Behind a spinning wheel's wooden rear board stands a 42 mm motor can, which needs a cover that also leads its wires and holds the supply socket. Take the motor's axis and the board's rear face as datum. The motor's terminals reach 63 mm back, and a cable tie under the can reaches 28 below the axis. Wires come through a 12 mm hole, 68 below the axis. The socket, with an M12 thread and a 14 mm nut, must face backward so that the plug goes straight in.

Three 2.9 mm screws come through the board from the front on a 32 mm radius, one straight above the axis, and stand out 10 mm. Four washers of 9 mm lie at ±30, ±30. The can may reach 70 °C, and its air has to get out. The table is 113 below the axis. 300 a year, with no money for moulds.

Without a mould, this is a print, and its shape follows from that: a cup that stands on its closed end, with straight walls and no overhangs. PETG stands near a 70 °C can where PLA would soften, and a gap of nearly 5 mm round the can keeps the wall cooler still.

The round part is 56 mm across and 69 deep, which leaves about 4 mm behind the terminals for soldered wires. A duct 30 mm wide runs down from it to the socket, covers the wire hole, and gives the cable tie its room. The socket's 12.3 mm hole is in the closed end, 68 below the axis, so the plug enters from behind. Five slots of 3 x 28 let the air out.

The walls are 2.1 mm. Three 9 mm columns outside them run the full height and take the screws in 2.4 mm pilots, 12 deep. They pass between the washers.

CAD program (CadQuery, mm):

```python
"""Motor cover. Printed on its closed end. The duct leads the wires up from the base and carries the DC socket."""

import math
import cadquery as cq

BREAK = 0.5  # chamfer round the closed end's outer edge
MOTOR_Z = 113
WIRE_Z = 45
COVER_D, COVER_H, COVER_WALL, DUCT_W, SOCKET_HOLE_D = 56, 69, 2.1, 30, 12.3
COVER_SCREW_R, COVER_BOSS_D, COVER_PILOT_D, COVER_PILOT_DEEP = 32, 9, 2.4, 12
COVER_SCREWS = [(COVER_SCREW_R * math.sin(math.radians(a)), COVER_SCREW_R * math.cos(math.radians(a))) for a in (0, 120, 240)]


def polar(r, a):
    """The point at radius r, at angle a clockwise from +y."""
    return r * math.sin(a), r * math.cos(a)


def cover_outline(wall=0):
    drop = MOTOR_Z - WIRE_Z
    r, half_duct, blend = COVER_D / 2 - wall, DUCT_W / 2 - wall, 3 + wall
    duct_a = math.pi - math.asin((half_duct + blend) / (r + blend))
    duct_top = (r + blend) * math.cos(duct_a)

    # ends of the tangent arcs, counterclockwise from the right side of the duct
    points = [polar(r, duct_a)]
    if not wall:
        boss_r = COVER_BOSS_D / 2
        spread = math.acos(
            (COVER_SCREW_R**2 + (r + blend) ** 2 - (boss_r + blend) ** 2) / (2 * COVER_SCREW_R * (r + blend))
        )
        share = boss_r / (boss_r + blend)
        for x, y in (COVER_SCREWS[1], COVER_SCREWS[0], COVER_SCREWS[2]):
            a = math.atan2(x, y)
            on_boss = [
                (x + (cx - x) * share, y + (cy - y) * share)
                for cx, cy in (polar(r + blend, a + spread), polar(r + blend, a - spread))
            ]
            points += [polar(r, a + spread), *on_boss, polar(r, a - spread)]
    points += [polar(r, -duct_a), (-half_duct, duct_top)]

    outline = cq.Workplane("XY").moveTo(half_duct, -drop).lineTo(half_duct, duct_top)
    for point in points:
        outline = outline.tangentArcPoint(point, relative=False)
    return outline.lineTo(-half_duct, -drop).tangentArcPoint((half_duct, -drop), relative=False).close()


outside, inside = cover_outline(), cover_outline(COVER_WALL)
cavity = inside.extrude(COVER_H - COVER_WALL)
top = cq.Workplane("XY", origin=(0, 0, COVER_H))
vents = top.rarray(7, 1, 5, 1).rect(3, 28).extrude(-COVER_WALL)
socket_hole = top.center(0, WIRE_Z - MOTOR_Z).circle(SOCKET_HOLE_D / 2).extrude(-COVER_WALL)
pilots = cq.Workplane("XY").pushPoints(COVER_SCREWS).circle(COVER_PILOT_D / 2).extrude(COVER_PILOT_DEEP)

result = (
    outside.extrude(COVER_H)
    .faces(">Z")
    .edges()
    .chamfer(BREAK)
    .cut(cavity)
    .cut(vents)
    .cut(socket_hole)
    .cut(pilots)
)
```
